Finished carrier tape, filled and sealed, passes over this free-running roller on its way from a packing machine's track to the take-up reel. The roller turns on a steel pin that stands out from an arm, with a shoulder 5.96 mm thick and 45 mm long and then a head 10 mm wide and 4.5 mm high; the tape's back edge always runs 28 mm from the arm's face, with 12 mm tape now and wider tape, up to 32 mm, later. The reel's clutch slips at 0.15 N m, which on a hub of 25 mm radius is 6 N in the tape and so at most 12 N on the roller, it should run for years without grease, and one goes into each of 100 machines a year.

The pin ends 45 mm from the arm, which would leave only 17 mm of roller under the tape. So the roller is longer than the pin's shoulder: it reaches 62 mm, and the screw's head sinks into an 11 mm counterbore, 17.3 mm deep. That gives 33 mm of straight surface from the tape's back edge, enough for 32 mm tape, and the head doesn't stick out. A reach of 51 mm would cover the head too, but it gives only 22 mm of straight surface: 24 mm tape would hang over by 2 mm and 32 mm tape by 10 mm.

The floor of the counterbore leaves 0.6 mm of end play between arm and head, so the roller can't bind. The outside of 24 mm leaves a 6.5 mm wall round the counterbore, and its ends are chamfered by 1 mm.

Acetal slides dry on steel. The tape pulls toward the outer end of the 6.1 mm bore, 34 mm from the arm with 12 mm tape and 44 mm with 32 mm tape. With the roller pushed against the arm, the bore ends at 44.4 mm, so the pull of 32 mm tape is centred only 0.4 mm from its end. Even if only the last 0.8 mm of the bore carried it, 12 / (6 x 0.8) = 2.5 N/mm² is little for acetal at this slow turning, so it needs neither ball bearings nor a bush. It is turned from rod and drilled from both ends, which suits 100 a year and needs no mould.

The part in CadQuery (millimetres):

```python
"""Arm roller."""

import cadquery as cq

ROLLER_PIN_L = 45

roller = (
    cq.Workplane("XY", origin=(0, 0, 0.3))
    .circle(24 / 2)
    .extrude(ROLLER_PIN_L + 17 - 0.3)  # carries tape up to 32 wide
    .faces("<Z or >Z")
    .edges()
    .chamfer(1)
    .faces(">Z")
    .workplane(origin=(0, 0, 0))
    .cboreHole(2 * 3.05, 11, 17.3)
)

result = roller
```
